Two push-on tabs of a power module need a support that keeps 53 N per receptacle, on or off, away from their soldered leads. From a copper base at z = 0 and the middle between the tabs, the blades stand at x = ±2.3 mm, 0.5 mm thick in x and 2.8 mm wide in y. Each has lugs 6 mm wide at z = 14 to 15.2, and below z = 15.6 its tail is set 0.4 mm inward. The tail's solder eye, at z = 8, must stay open for a lead. A plastic hood leaves room from x = −3.1 to 3.7 and 4.7 mm toward its end wall, under a roof at z = 17.5. The support is glued to the base, must be V-0, and is needed 400,000 times a year.

The holder is moulded round the tabs in glass-filled V-0 PBT, so the lugs are locked in without a further step. Its I-section, extended along y, lets the mould open edgewise to the tabs.

The head, z = 13 to 17.35, encloses the lugs and stops 0.15 mm under the roof, which catches it if the glue yields. A 1.3 mm web leaves 1 mm beside each tail, so the eyes stay free. The foot is 6.5 x 8.6 mm, for glue.

A push on one tab is off centre. If the holder could lean freely, the web would see 53 × 2.3/(8.6 × 1.3²/6) = 50 MPa of bending plus 5 MPa of compression. The hood's walls, 0.15 mm away, stop it sooner.

Head and foot are centred 0.3 mm outward, in the middle of the room. The gate's scar sits in a groove 0.5 mm deep, so it cannot touch the wall.

CAD program (build123d, mm):

```python
"""Tab holder. Here z = 0 is the underside of the 3 mm copper base, so all heights are 3 mm more than those from its upper face."""

from functools import cache
from build123d import *

WIDTH = 34
TAB_W, TAB_T = 2.8, 0.5
BASE_T = 3
SHOULDER_Z = 22
WALL = 1.5
BORE_DRAFT = 0.5
BEND = 1.2  # inside radius of all bent strip, in thicknesses: the bends lie along the rolling direction
TAB_PITCH = 4.6
TAB_Z = 29.5
TAB_TIP, TAB_HOLE, TAB_HOLE_Z = 0.6, 1.2, 27.6
TAB_EDGE = 0.25  # thickness left at the tip between the bevels of both faces
TAB_JOG, TAB_JOG_Z = 0.4, (18.6, 19.8)
TAB_LUG_W, TAB_LUG_Z = 6, (17, 18.2)
TAB_TAIL_Z, TAB_EYE, TAB_EYE_Z = 9.3, 1.5, 11  # solder eye for the lead
HOLDER_W, HOLDER_L, HOLDER_X, HOLDER_R = 6.5, 8.6, 0.3, 0.25  # X: its middle, outward from the pair's
HOLDER_WEB, HOLDER_HEAD_Z, HOLDER_PLAY = 1.3, 16, 0.15
HOLDER_TOP_Z = SHOULDER_Z - WALL - HOLDER_PLAY
SCAR_DEPTH, SCAR_H, SCAR_Z = 0.5, 1.8, 17.7  # groove that keeps the scar of the mould's gate off the case's wall
TAB_PAIR = PolarLocations(TAB_PITCH / 2, 2).locations  # in a holder: gate outside, emitter inside


def bent_strip(plane, points, thickness, width):
    """Strip bent along a middle line."""
    with BuildPart() as strip:
        with BuildSketch(plane):
            with BuildLine():
                FilletPolyline(*points, radius=(BEND + 0.5) * thickness)
            trace(line_width=thickness)
        extrude(amount=width / 2, both=True)
    return strip.part


def symmetric(side):
    """An outline, anticlockwise from its lower left corner, from the corners of its right side."""
    left = [(-u, v) for u, v in side]
    return [left[0], *side, *left[:0:-1]]


def tab_path():
    """Corners (x, z) of a tab's middle line; the tail is joggled toward the holder's middle, clear of the case's wall."""
    return [(-TAB_JOG, TAB_TAIL_Z), (-TAB_JOG, TAB_JOG_Z[0]), (0, TAB_JOG_Z[1]), (0, TAB_Z)]


def tab_outline():
    """Corners (y, z) of a tab: tail, two lugs that key it in the holder, blade."""
    (low, high), half = TAB_LUG_Z, TAB_W / 2
    return symmetric([(half, TAB_TAIL_Z), (half, low), (TAB_LUG_W / 2, low), (TAB_LUG_W / 2, high), (half, high),
                      (half, TAB_Z - TAB_TIP), (half - TAB_TIP, TAB_Z)])


@cache
def make_control_tab():
    with BuildPart() as tab:
        with BuildSketch(Plane.YZ) as outline:
            Polygon(*tab_outline(), align=None)
            fillet(outline.vertices(), TAB_T / 2)
            with Locations((0, TAB_HOLE_Z)):
                Circle(TAB_HOLE / 2, mode=Mode.SUBTRACT)
            with Locations((0, TAB_EYE_Z)):
                Circle(TAB_EYE / 2, mode=Mode.SUBTRACT)
        extrude(amount=TAB_W, both=True)
        add(bent_strip(Plane.XZ, tab_path(), TAB_T, WIDTH), mode=Mode.INTERSECT)
        with BuildSketch(Plane.XZ):
            Polygon((TAB_EDGE / 2, TAB_Z), (TAB_T / 2, TAB_Z - TAB_TIP), (TAB_T / 2, TAB_Z), align=None)
            mirror(about=Plane.YZ)
        extrude(amount=TAB_W, both=True, mode=Mode.SUBTRACT)
    return tab.part


def holder_body():
    """Foot, web and head; the baseplate takes a receptacle's push through it, and the roof its pull."""
    bottom = (Align.CENTER, Align.MIN)
    with BuildPart() as body:
        with BuildSketch(Plane.XZ) as section:
            for x, z, width, height in ((HOLDER_X, BASE_T, HOLDER_W, WALL), (0, BASE_T, HOLDER_WEB, HOLDER_HEAD_Z - BASE_T),
                                        (HOLDER_X, HOLDER_HEAD_Z, HOLDER_W, HOLDER_TOP_Z - HOLDER_HEAD_Z)):
                with Locations((x, z)):
                    Rectangle(width, height, align=bottom)
            fillet(section.vertices(), HOLDER_R)
            with Locations((HOLDER_X + HOLDER_W / 2, SCAR_Z)):
                RectangleRounded(2 * SCAR_DEPTH, SCAR_H, HOLDER_R, mode=Mode.SUBTRACT)
        extrude(amount=HOLDER_L / 2, both=True, taper=BORE_DRAFT)
    return body.part


with BuildPart() as holder:
    add(holder_body())
    add([at * make_control_tab() for at in TAB_PAIR], mode=Mode.SUBTRACT)

result = holder.part
```
